Three of these go into each robot arm, 3,000 a year. The part holds two magnetic encoder heads and the brake's solenoid in a joint. Datum: the joint's axis; z 0 is the plane of four M3 standoffs on radius 45.5, at 62°, 112°, 248° and 298°.

A thin bearing, Ø32 outside, runs on the output encoder's hub from z 0 to 4. It must set your part's centre, so that heads and rings keep their places to each other.

The heads lie one above and one below your part, around x 27. Two M2 screws at y ±5.5 go through the upper head into threads in the lower one. Their 0.5 mm air gap is set with a shim.

The solenoid is Ø19, at x −36, and passes through. Its flange lies on top, with M2 screws at y ±12, and it pushes back with up to 30 N. Boards start at z 8.

Everything to be held lies in one plane, so a flat plate is enough: 2 mm 5052-H32, laser cut, then bored, drilled and tapped. Aluminium also leaves the encoders' magnetic fields alone.

The middle is bored 0.01 mm over the bearing's Ø32. The four lug holes are Ø3.4, so the plate can settle on the bearing before the standoffs are tightened. The encoder heads get Ø2.2 holes, which leave play for setting the air gap.

The solenoid passes through a Ø19.3 hole, and its flange screws go into M2 threads in the plate, five turns deep. It sits 19 mm outside the line of the two nearest lugs. Its 30 N make 0.57 Nm there, across at least 53 mm of width, or 16 MPa. The arms bear more. With the far lugs 38 mm behind, each near lug takes 30 × 57.4 / 38.4 / 2 = 22 N, 14 mm out from the disc on an arm 7.4 mm wide. That makes 64 MPa at most, against the 160 MPa that 5052-H32 bears before it yields.

The outline is a disc of radius 31.5 with four arms to the lugs and a rounded pad round the solenoid.

The model, in build123d:

```python
"""Large sensor plate. Carries both read heads, the brake's solenoid, and the output encoder's bearing, on which it finds its centre before the standoffs are tightened.
Drawn from z 19 to 21: the standoffs' plane, z 0 in the brief, lies at z 19 here."""

import math
from types import SimpleNamespace
from build123d import *

LARGE = SimpleNamespace(
    name="Large",
    # skin
    seam_r=58, foot_r=58.5, belly_r=61.5, top_r=59, top=83, out=-70, neck=76, crotch=7,
    trim_low=(35, 0.53), trim_high=(46.5, 0.39),  # the slanted edges: height on the axis, rise a mm toward the neck
    cap_edge=5, dish_r=46, cap_notch=7, cap_screw_r=53.5, cap_screws=(45, 135, 225, 315), post=35,
    wall=4, sleeve_r=48.5, ledge=8,  # the cored housing: skin, the sleeve round the stator, and the ledge over the reducer
    # spigot and socket between two links
    spigot_r=52, spigot_bore=45.5, seam_screws=16, milled_band=[-0.024, 0.012],  # a milled spigot's diameter, under and over its size
    # strain wave reducer, size 25
    reducer_r=55, reducer=24, race_r=45, brim_r=44, spline_r=42.5, pilot_r=32.5, screw=4,
    reducer_screw_r=51, reducer_screw_length=35, flange_screw_r=38.5, flange_screw_length=12,
    flange=6, cover=4, relief=1, flange_ring_r=34.25, cover_ring_r=46.25, bearing=(30, 47, 9), washer=1,
    # motor and shafts
    stator_r=44, stator=30, rotor_r=26, rotor=20, shaft_r=18, shaft_bore=12, end_bore=13, hub_length=18, tube_r=11, tube_bore=9.5, web=6.5,
    # brake, encoders and boards
    ratchet_bore=16, flats=30.4, groove_r=15.4, clip=1.5, clip_width=2.3, clutch_r=20, clutch_force=140, wave_strip=0.5, wave_free=5.8, pivot_x=-49, plunger_x=-36,
    teeth=(60, 180, 300), ring_plate=(23, 36),  # the ratchet's angles; inner and outer radius
    lug_r=45.5, lugs=(62, 112, 248, 298), ring_r=22.5, ring_bearing=(25, 32, 4), lead_angle=-24,
    board_r=51, chord=37, board_gap=15, slot_y=15, blade=6.3, blade_pitch=5, blade_legs=4.5, header=15, motor_plug=(13.5, -23.5), motor_wire=2,
)
SMALL = SimpleNamespace(
    name="Small",
    seam_r=43, foot_r=43.4, belly_r=45.5, top_r=43.5, top=61, out=-54, neck=52, crotch=3.5,
    trim_low=(24, 0.51), trim_high=(31, 0.41),
    cap_edge=4, dish_r=31, cap_notch=6, cap_screw_r=37.5, cap_screws=(0, 120, 240), post=20,
    wall=3.2, sleeve_r=34, ledge=6.5,
    spigot_r=37, spigot_bore=31.5, seam_screws=10, milled_band=[-0.018, 0.014],
    # strain wave reducer, size 17
    reducer_r=40, reducer=16.5, race_r=32.5, brim_r=30, spline_r=31, pilot_r=22, screw=3,
    reducer_screw_r=37, reducer_screw_length=25, flange_screw_r=28, flange_screw_length=10,
    flange=4, cover=3, relief=0.8, flange_ring_r=23.75, cover_ring_r=32.75, bearing=(20, 32, 7), washer=0.8,
    stator_r=30, stator=20, rotor_r=18, rotor=14, shaft_r=12.5, shaft_bore=8.25, end_bore=8.5, hub_length=12, tube_r=7.5, tube_bore=6, web=6,
    ratchet_bore=11, flats=20.4, groove_r=10.6, clip=1.2, clip_width=2, clutch_r=14, clutch_force=65, wave_strip=0.35, wave_free=4.8, pivot_x=-34, plunger_x=-25,
    teeth=(45, 225), ring_plate=(17, 27.5),
    lug_r=31, lugs=(54, 90, 270, 306), ring_r=16.5, ring_bearing=(17, 23, 4), lead_angle=-28,
    board_r=36.5, chord=26.5, board_gap=10, slot_y=11, blade=2.8, blade_pitch=3.5, blade_legs=3, header=12, motor_plug=(-1, -16.2), motor_wire=1.4,
)
bearing_fit = 0.005  # on the radius: the plate's bore is so much larger than the encoder's bearing
lip = 1.1  # the bright edge of a socket
band, band_thickness = 8.2, 1.2
spigot = 9
seam_gap = 0.3  # between a band and the housing that turns beside it
shell = 2  # caps and trim rings
CLEARANCE = {2: 2.4, 3: 3.4, 4: 4.5, 5: 5.5, 10: 11}
sheet = 2
slider_gap = 0.8
catch_edge = 4.7  # from the catch's centre to the sliding plate's inner and outer edge: 1.5 times its hole
lug_pad_r = 3.7
plate_standoff, plate_thickness, board_standoff, board_thickness = 17, 2, 6, 1.6
plate_z = sheet + plate_standoff
plate_top = plate_z + plate_thickness
drive_board_z = plate_top + board_standoff
motor_head, output_head, head_screw_y, head_hole, air_gap = (8, 16, 6), (10, 16, 3), 5.5, 2.2, 0.5  # the encoders' read heads; holes to ISO 273, fine
solenoid_r = 9.5
solenoid_screw_y = 12
clip_reach = 6.5
plug_height = 6.2
header_y = 5.25
for j in (LARGE, SMALL):
    j.end = j.out + lip + band + seam_gap  # the housing's lower end
    j.band_r = j.seam_r - band_thickness
    j.seam_angles = [(k + 0.5) * 360 / j.seam_screws for k in range(j.seam_screws)]
    j.pin_r = j.spigot_r + 2.4
    j.floor = j.out + spigot + 0.5  # the socket's floor
    j.output = j.floor + j.flange  # the reducer's output face
    j.race = j.output + j.screw + 0.5  # the underside of its outer ring
    j.shoulder = j.race + j.reducer + j.cover
    j.pocket = j.floor + j.flange - 2  # the floor of the front bearing's pocket
    j.front_bearing = j.pocket + j.washer
    j.rear_bearing = j.shoulder - j.cover / 2 - j.bearing[2]
    j.hub_end = j.out + 2  # where the cable tube ends in the flange
    j.stator_top = j.shoulder + 0.5 + j.stator
    j.rotor_z = j.stator_top - (j.stator + j.rotor) / 2
    j.seat = j.stator_top + j.web  # the four pads on the sleeve, where the brake lies
    j.gallery = j.shoulder + j.ledge  # the floor of the hollow round the sleeve
    j.throat_r = j.stator_r - 2.5  # the motor's plug passes here
    j.cap_seat = j.top - j.cap_notch - shell
    j.ratchet_r, j.catch_r, j.tooth_r, j.nose_y, j.guide_r = [j.clutch_r + more for more in (1, slider_gap + catch_edge, 6, 8.5, 10.5)]
    j.head_x = j.ring_r + air_gap + motor_head[0] / 2
    j.output_ring_r = j.ring_r + motor_head[0] - output_head[0]
    j.control_board_z = drive_board_z + board_thickness + j.board_gap
    # Plugs on the boards, in the joint's x and y
    j.lead_plug_at = (j.chord / 2 + 0.7, clip_reach - j.slot_y, j.control_board_z + plug_height)
    j.clip_at = (j.lead_plug_at[0] - 3.5, *j.lead_plug_at[1:])
    j.link_at = (-10, j.tube_r + 14)
    j.power_plugs = [(j.tube_r + 9, side * header_y) for side in (1, -1)]  # toward the tube, and toward the neck
    j.brake_plug = (j.plunger_x + 1, solenoid_r + 10)
    j.bus_plugs = [(3, -j.slot_y - 3.5), (j.chord - 6, -j.slot_y - 5.3)]  # likewise
    j.encoder_plugs = [(7, j.slot_y + 3.5), (j.chord - 6.5, j.slot_y + 4.8)]  # output side, motor side
DOWN = (Align.CENTER, Align.CENTER, Align.MAX)
CUT = Mode.SUBTRACT


def sin(degrees):
    return math.sin(math.radians(degrees))


def cos(degrees):
    return math.cos(math.radians(degrees))


def polar(r, angle, z=0):
    return Vector(r * cos(angle), r * sin(angle), z)


def circle_of(r, angles, z=0):
    """Points on a bolt circle; a number stands for so many at even steps, off the x axis."""
    if isinstance(angles, int):
        angles = [(k + 0.5) * 360 / angles for k in range(angles)]
    return [polar(r, a, z) for a in angles]


def both_sides(at, z=0):
    """A point, and its mirror image across the x axis."""
    return [Vector(at[0], side * at[1], z) for side in (1, -1)]


def drill(d, depth):
    """A hole down from each current place."""
    Cylinder(d / 2, depth, align=DOWN, mode=CUT)


def head_screws(j, z=0):
    return both_sides((j.head_x, head_screw_y), z)


def solenoid_screws(j, z=0):
    return both_sides((j.plunger_x, solenoid_screw_y), z)


def sensor_plate_outline(j):
    with BuildSketch() as outline:
        Circle(j.head_x + 4.5)
        for angle in j.lugs:
            with Locations(polar(j.lug_r / 2, angle)):
                SlotCenterToCenter(j.lug_r, 2 * lug_pad_r, rotation=angle)
        with Locations((j.plunger_x, 0)):
            RectangleRounded(2 * solenoid_r + 6, 2 * solenoid_screw_y + 7, 5)
        with Locations(*circle_of(j.lug_r, j.lugs)):
            Circle(CLEARANCE[3] / 2, mode=CUT)
        with Locations((j.plunger_x, 0)):
            Circle(solenoid_r + 0.15, mode=CUT)
    return outline.sketch


L = LARGE
j = L

with BuildPart() as plate:
    with BuildSketch(Plane.XY.offset(plate_z)):
        add(sensor_plate_outline(j))
        Circle(j.ring_bearing[1] / 2 + bearing_fit, mode=CUT)
    extrude(amount=plate_thickness)
    chamfer(plate.edges().filter_by(GeomType.CIRCLE).group_by(Axis.Z)[-1].filter_by(lambda e: e.is_closed).sort_by(SortBy.RADIUS)[-1], 0.3)
    with Locations(*head_screws(j, plate_top)):
        drill(head_hole, plate_thickness)
    with Locations(*solenoid_screws(j, plate_top)):
        drill(2, plate_thickness)

result = plate.part
```
